Two of these push up the camera mast of a pipe crawler as its foot is drawn forward, 300 a year in all. Each links two 12 mm pins, one on the hull and one in the mast, at 233 mm between centres, and turns on flanged bushes of 14 mm outside diameter with 6 mm long bodies and 20 mm flanges; at the mast it has a gap of 7.4 mm, which also takes a 1 mm bush flange. The drive can press each one endways with 900 N when the mast is nearly up, the lowered mast rests on their lower edges, a clip with an M3 screw must hold a 4.5 mm cable 175 mm from the hull's pin, and everything gets wet and gritty.

A straight flat bar does this job. I have it laser cut from 6 mm stainless plate, which matches the bushes' length and leaves 0.4 mm of play in the gap. Only the two 14 mm bush seats need accuracy, and they are reamed.

It is 30 mm wide with round ends, so each bush has 8 mm of metal round it and its 20 mm flange is fully backed. Buckling sideways is the first worry in a thin strut, and here it is remote: π² × 193,000 × 540 / 233² gives 19 kN, against 0.9 kN. The straight lower edge can rest on a pad.

An M3 thread for the cable clip lies 4 mm off the centre line. Both struts get it, though one cable needs only one, so there is a single part to cut and stock. It is tumbled, then powder coated with the bush seats and the thread plugged, since the coat would spoil their fits. At about 0.07 mm a face, it takes 0.14 mm of the play and leaves 0.26 mm.

The model, in FreeCAD:

```python
"""Strut."""

import FreeCAD as App
import Part
from FreeCAD import Vector

STRUT_L = 233
STRUT_T = 6
STRUT_W = 30
BUSH_D = 14


def slot(length, width):
    r = width / 2
    wire = Part.Wire([
        Part.LineSegment(Vector(0, 0, -r), Vector(0, length, -r)).toShape(),
        Part.Arc(Vector(0, length, -r), Vector(0, length + r, 0), Vector(0, length, r)).toShape(),
        Part.LineSegment(Vector(0, length, r), Vector(0, 0, r)).toShape(),
        Part.Arc(Vector(0, 0, r), Vector(0, -r, 0), Vector(0, 0, -r)).toShape(),
    ])
    return Part.Face(wire)


def holes(d, spots):
    return [
        Part.makeCylinder(d / 2, 2 * STRUT_T, Vector(-STRUT_T, y, z), Vector(1, 0, 0))
        for y, z in spots
    ]


STRUT_CLIPS = [(175, 4)]

strut = slot(STRUT_L, STRUT_W).translated(Vector(-STRUT_T / 2, 0, 0)).extrude(Vector(STRUT_T, 0, 0))
strut = strut.cut(holes(BUSH_D, [(0, 0), (STRUT_L, 0)]))
strut = strut.cut(holes(3, STRUT_CLIPS))

result = strut
Part.show(result)
```
